A screw terminal clamps fine-stranded conductors of 2.5 to 16 mm² against the underside of a fixed copper contact, 9 mm wide and 2 mm thick. The part wanted here surrounds contact and conductor and is drawn upward by an M4 × 12 screw, whose tip bears on the contact's top. With the contact's underside as zero, the opening below it must be 7 mm when slack and close almost fully for thin wires. The moulded pocket is 15.2 mm wide and 12 mm long, with its floor at −9 mm and a lid at +15.5 mm. The screw is tightened to 1.2 N·m, which gives about 1,500 N. Damp air reaches it. Eight go into each switch: 400,000 a year.

The part needs a strong thread and a stiff floor in little room. I fold it from 2 mm S355 strip, tap it, case-harden and plate it.

Inside it is 10.4 mm wide and 9.6 mm high: 7 mm for the conductor, 2 mm for the contact and 0.6 mm to spare. It can rise 6.7 mm and then leaves 0.3 mm. The inner bend radius of 1.6 mm just clears the contact's edges there.

One 2 mm layer would hold fewer than three turns of M4. The strip's ends therefore lap over each other in the roof and are tapped together, which gives about 4 mm of thread, or nearly six turns.

The floor is 11 mm long. With a thin wire at mid-span and the corners held, it sees 1,500 × 10.4 / 8 over 7.3 mm³, about 270 MPa. The corners do yield a little, so this wants a torque test.

CAD program (build123d, mm):

```python
"""Terminal cage. z = 0 is the underside of its floor, which lies 9 mm below the contact's underside when slack."""

from build123d import *

RAIL_H = 7.5
RAIL_T = 1
TROUGH_W = 27
TERMINAL_SCREW = (4, 12, 8, 3.1)
TERMINAL_THREAD = TERMINAL_SCREW[0]
CAGE_T, CAGE_W, CAGE_H, CAGE_L, CAGE_BEND, CAGE_LAPS = 2, 10.4, 9.6, 11, 1.6, (3.8, -4.5)
SHIELD_T = 0.8
SHIELD_W = 15.3
_x, _floor, _roof = (CAGE_W + CAGE_T) / 2, CAGE_T / 2, CAGE_H + 1.5 * CAGE_T
_lap = _roof + CAGE_T + 0.05
CAGE_LINE = [(CAGE_LAPS[0], _roof), (-_x, _roof), (-_x, _floor), (_x, _floor), (_x, _lap), (CAGE_LAPS[1], _lap)]
_x, _back = (SHIELD_W - SHIELD_T) / 2, SHIELD_T / 2
_x, _back, _lip = (TROUGH_W - RAIL_T) / 2, RAIL_T / 2, RAIL_H - RAIL_T / 2


def folded(line, thickness, radius, width):
    """A strip folded along a middle line in XZ."""
    with BuildPart() as p:
        with BuildSketch(Plane.XZ):
            with BuildLine():
                FilletPolyline(line, radius=radius + thickness / 2)
            trace(line_width=thickness)
        extrude(amount=width / 2, both=True)
    return p.part


with BuildPart() as p:
    add(folded(CAGE_LINE, CAGE_T, CAGE_BEND, CAGE_L))
    with Locations((0, 0, CAGE_H + 2 * CAGE_T)):  # tapped through both laps
        Hole(TERMINAL_THREAD / 2, 2 * CAGE_T)

result = p.part
```
